- Upright centre of a welded lifting frame. A post of 100 mm square tube slides up and down inside it by 380 mm.
- Datum: top face and vertical axis. With the post down, its foot is 610 below the top.
- Beam arms, 60 wide and 120 high, join the left and right faces flush with the top; braces join below them, down to 335. Each arm pushes inward with up to about 19 kN.
- The post is guided at the column's mouth by eight pads, 16 across and 3.2 thick, with 8 mm spigots, on shims of about 1.5.
- The post's foot carries similar pads, two a side: 26 apart at front and rear, 60 apart at the sides. They must pass the mouth's pads when the post is lowered in.
- An M20 stop screw enters through the rear, on the centre line, 45 below the top. Its thread is in a boss, 40 across and 28 long, welded on the outside of the rear wall.
- Rain must run out. 30 a year.

The post needs an even gap, more than it needs a machined bore. Square S355 tube of 120 × 5 is 110 inside and leaves 5 mm on each side. A pad of 3.2 on a 1.5 shim fills all but 0.3 of that. Tube of 110 × 5 would leave nothing.

The tube is sawn to 620, so it still covers the post's foot by 10 mm, and both ends stay open for water to leave.

Eight 8 mm holes, 42 below the top, take the pads' spigots. They are 60 apart at front and rear and 26 at the sides, the reverse of the foot's pattern. The pads then pass each other with 1 mm between their edges. A 22 mm hole in the rear wall clears the M20 stop screw, so the thin wall carries no thread.

The part in FreeCAD (millimetres):

```python
"""Column."""

import FreeCAD as App
import Part
from FreeCAD import Vector

COLUMN, COLUMN_R, COLUMN_LENGTH = 120, 10, 620
COLUMN_WALL = 5
STOP_DROP = 45
STOP_CLEARANCE = 22
WEAR_HOLE = 8
WEAR_MOUTH = -42
WEAR_PITCHES = (60, 26)


def rounded_bar(width, height, radius, length):
    """A bar down from z = 0, its long edges rounded."""
    bar = Part.makeBox(width, height, length, Vector(-width / 2, -height / 2, -length))
    long_edges = [e for e in bar.Edges if abs(e.CenterOfMass.z + length / 2) < 0.001]
    return bar.makeFillet(radius, long_edges)


def tube(width, height, wall, radius, length):
    outside = rounded_bar(width, height, radius, length)
    inside = rounded_bar(width - 2 * wall, height - 2 * wall, radius - wall, length)
    return outside.cut(inside)


def wear_seats(across, z, pitches):
    """Two places on each side of a square, their +z outward."""
    return [
        App.Placement(Vector(0, 0, 0), App.Rotation(Vector(0, 0, 1), 90 * k))
        * App.Placement(Vector(side * pitches[k % 2] / 2, across / 2, z), App.Rotation(Vector(1, 0, 0), -90))
        for k in range(4)
        for side in (-1, 1)
    ]


MOUTH_SEATS = wear_seats(COLUMN - 2 * COLUMN_WALL, WEAR_MOUTH, WEAR_PITCHES)

column = tube(COLUMN, COLUMN, COLUMN_WALL, COLUMN_R, COLUMN_LENGTH)
holes = [Part.makeCylinder(STOP_CLEARANCE / 2, 2 * COLUMN_WALL, Vector(0, COLUMN / 2, -STOP_DROP), Vector(0, -1, 0))]
for seat in MOUTH_SEATS:
    holes.append(Part.makeCylinder(WEAR_HOLE / 2, 2 * COLUMN_WALL).transformed(seat.toMatrix()))
column = column.cut(holes)

result = column
Part.show(result)
```
